- One of two fixed uprights of a three-stage lift mast; the middle stage rolls up and down in it.
- Datum: top of the mast's foot plate, on which it stands.
- Rollers: 149 in diameter, 40 wide, on the middle stage's web, their near ends 6 from it. Axes at 100 and 880 when down, 2,500 and 3,280 when fully up.
- Each roller presses up to 37 kN forwards or backwards; the bending moment is 28 kN m per rail.
- Bronze strips 22 x 100, on shims, 7.5 thick in all, sit at the head on the edges facing the middle stage's web and leave it 0.5 of play. Two countersunk M5 screws each, 70 apart, the strip centred 55 below the head.
- The middle stage's head comes down to 3,340, and a fixed hoop, 25 thick, lies behind the rail with its underside level with the rail's head.
- Indoors, dusty; 60 a year.

A channel guides the rollers both ways with one section. Rolled S355 channel, 200 x 65 with 25 mm walls, leaves a track 150 wide and 40 deep: 1 mm more than the roller's diameter, and 2 mm between its end and the web. The flange tips stand 8 mm from the middle stage, as strips, shims and play ask.

The section modulus is 321 cm³, so 28 kN m gives about 87 MPa. Contact is harder on it: 37 kN on a line 37 mm long presses near 700 MPa into the flange. The track will bed in, and its wear has to be watched.

Sawn to 3,300 mm, the rail ends 20 mm above the top roller's highest axis and leaves 40 mm under the middle stage's head, or 15 over the hoop. The only holes are M5 threads, 15 deep, in the flange tips, clear of the tracks.

The model, in build123d:

```python
"""Outer rail. z is measured from the ground: the top of the foot plate, the brief's datum, lies at z = 100."""

from build123d import *

def both(*spots):
    return [(x, s * y) for x, y in spots for s in (-1, 1)]


def both_ends(half):
    return [(-half, 0), (half, 0)]


SOLE_Z = 35
SOLE_T = 25
FLOOR_Z = SOLE_Z + SOLE_T
RAIL_W = 200
RAIL_H = 65
RAIL_WALL = 25
FOOT_T = 40
FOOT_Z = FLOOR_Z + FOOT_T
OUTER_Z = 3400
STUB_HOLE = 50
GUIDE_PAD_OFF = 120
GUIDE_PAD_SCREWS = both_ends(40)
WEAR_SCREWS = both((0, 35))
WEAR_DOWN = 55
LOW = (Align.CENTER, Align.CENTER, Align.MIN)
UP = (0, 0, 1)
DOWN = (0, 0, -1)
LEFT = (0, -1, 0)
RIGHT = (0, 1, 0)


def oblong(x0, x1, y0, y1, radius=0, mode=Mode.ADD):
    with Locations(((x0 + x1) / 2, (y0 + y1) / 2)):
        return RectangleRounded(abs(x1 - x0), abs(y1 - y0), radius, mode=mode) if radius else Rectangle(abs(x1 - x0), abs(y1 - y0), mode=mode)


def aim(at, way):
    return Plane(tuple(at), z_dir=way).location


def rod(d, length, *starts, way=UP, mode=Mode.ADD):
    with Locations(*[aim(at, way) for at in starts or [(0, 0, 0)]]):
        Cylinder(d / 2, length, align=LOW, mode=mode)


def drill(d, depth, *starts, way=DOWN):
    rod(d, depth, *starts, way=way, mode=Mode.SUBTRACT)


z0 = FOOT_Z
z1 = OUTER_Z
stubs = ()
strips = True

with BuildPart() as channel:
    with BuildSketch(Plane.XY.offset(z0)):
        oblong(-RAIL_W / 2, RAIL_W / 2, 0, RAIL_H)
        oblong(RAIL_WALL - RAIL_W / 2, RAIL_W / 2 - RAIL_WALL, RAIL_WALL, RAIL_H, mode=Mode.SUBTRACT)
    extrude(amount=z1 - z0)
    if stubs:
        drill(STUB_HOLE, RAIL_WALL, *[(0, 0, z) for z in stubs], way=RIGHT)
        drill(8, 18, *[(x, 0, stubs[0] + GUIDE_PAD_OFF) for x, _ in GUIDE_PAD_SCREWS], way=RIGHT)
    if strips:
        drill(5, 15, *[(x, RAIL_H, z1 - WEAR_DOWN + z) for x, _ in both_ends((RAIL_W - RAIL_WALL) / 2) for _, z in WEAR_SCREWS], way=LEFT)

result = channel.part
```
